At each end of an air cylinder's stroke this ring stops about 50 kg moving at 250 mm/s, with up to 2.1 kN of air force still pushing. It sits on a flat shoulder, round a 61 mm nose that stands 3.2 mm out from the shoulder and has a groove 60 mm across and 1.5 mm wide at its foot, inside a 70 mm bore; the steel face that strikes it is at least 67 mm across and should rest 4.85 mm from the shoulder under 1.4 kN of steady air force, never touching the nose. It lives in cylinder grease and must stay on without glue; 2,000 are needed a year.

Energy sets the thickness: 1.6 J from the load, plus what the air adds while the ring gives way. A 5 mm ring of hard urethane, 95 Shore A, is reckoned at 9.5 kN/mm. It then gives 0.85 mm at about 8 kN, to be confirmed by test. It stands 1.8 mm proud of the nose, so 0.95 mm remains before metal meets metal. A steady 1.4 kN presses it about 0.15 mm, which gives the wanted rest position; 2.1 kN presses it 0.22 mm.

It is moulded 1.3 mm under size, with a 59.7 mm bore, and stretches over the nose. A 1.5 mm bead snaps into the groove and holds it without glue. The outside is 67.3 mm as moulded, which leaves room in the bore for the stretch and for bulging under load.

Injection moulding in TPU forms the bead directly, and one mould serves both ends.

The part in OpenSCAD (millimetres):

```openscad
// Bumper. It lies on the flat shoulder (z = 0) and stands proud of the nose

$fn = 192;

EDGE = 0.5; // radius on the outer edge of the struck face
NOSE_D = 61;
BUMPER_D = 67.3;
BUMPER_T = 5;
BUMPER_STRETCH = 1.3; // it is moulded that much under the nose's size
BEAD_D = 60; // the bead in its bore sits in a groove round the nose
BEAD_W = 1.5;

bore = NOSE_D - BUMPER_STRETCH;
bead = BEAD_D - BUMPER_STRETCH;

module half_section() {
    polygon(concat(
        [[bead / 2, 0], [BUMPER_D / 2, 0]],
        [for (a = [0 : 7.5 : 90])
            [BUMPER_D / 2 - EDGE + EDGE * cos(a), BUMPER_T - EDGE + EDGE * sin(a)]],
        [[bore / 2, BUMPER_T], [bore / 2, BEAD_W], [bead / 2, BEAD_W]]
    ));
}

rotate_extrude() half_section();
```
